On the left of a walk-behind planting machine, a bare 15 mm drive shaft crosses an open gap at 60 rpm, where clothing or plant stems could wind onto it. Design what covers it.
- Datum: the outer face of a steel frame plate. The shaft leaves it at right angles through a 19 mm hole.
- At the far side a bearing's turning ring, 24 mm across, begins 171.5 mm from the datum. Nothing may rub on it. Its set screw, 174.3 mm from the datum, is tightened from the side. The bearing's housing, which stands still, begins at 177 mm.
- The cover is held at the frame plate only.
- Someone may lean on its free end with 200 N; it must not touch the shaft.
- Outdoors, in mud and rain.
- 150 a year.

A plain round tube covers the shaft all round and has no edge to catch stems. I saw it from S235 tube, 45 mm outside and 2 mm thick, which welds straight onto the frame plate around the 19 mm hole.

The length is 174 mm, which stops 3 mm short of the housing. A tube that stopped 3 mm short of the turning ring, at 168.5 mm, would leave 3 mm of shaft and 5.5 mm of ring turning bare in an 8.5 mm gap, where a stem or a lace can wind on; the stress at its root would be only 3% lower. The longer tube reaches 2.5 mm over the ring, and its bore clears the ring by 8.5 mm all round. A notch 6 mm wide and 2.5 mm deep, in the top of the free end, lets in the set screw's key once the shaft is turned to bring the screw up. Across the notch the gap to the housing is 5.5 mm. The 41 mm bore leaves 13 mm all round the shaft.

With 200 N on the free end, the root sees 200 × 174 / 2,780 mm³ = 12.5 MPa, and the end moves a few hundredths of a millimetre. A thinner wall would carry the load too, but 2 mm is easier to weld and survives knocks. The open end lets water run out.

The model, in build123d:

```python
"""Shaft guard."""

from build123d import *

CHEEK_X, CHEEK_T = 204, 6
CHEEK_OUT = CHEEK_X + CHEEK_T
CASE_X = 400  # from the machine's middle to the plate that carries the bearing
HOUSING_H = 13  # the bearing's housing, which stands still, rises so far from that plate
LENGTH = CASE_X - CHEEK_OUT - HOUSING_H - 3


def turned(*section, mode=Mode.ADD):
    """Revolves a section, given as (diameter, z), about z."""
    revolve(Face(Wire.make_polygon([(d / 2, 0, z) for d, z in section])), Axis.Z, mode=mode)


def sleeve(bore, d, low, high, c=0.5):
    inside = [(bore + 2 * c, high), (bore, high - c), (bore, low + c), (bore + 2 * c, low)] if bore and c else [(bore, high), (bore, low)]
    turned(*([(d - 2 * c, low), (d, low + c), (d, high - c), (d - 2 * c, high)] if c else [(d, low), (d, high)]), *inside)


with BuildPart() as guard:
    sleeve(41, 45, 0, LENGTH, 0)
    with Locations((0, -21.5, LENGTH)):  # notch for the set screw's key; -y is up on the machine
        Box(6, 5, 5, mode=Mode.SUBTRACT)

result = guard.part
```
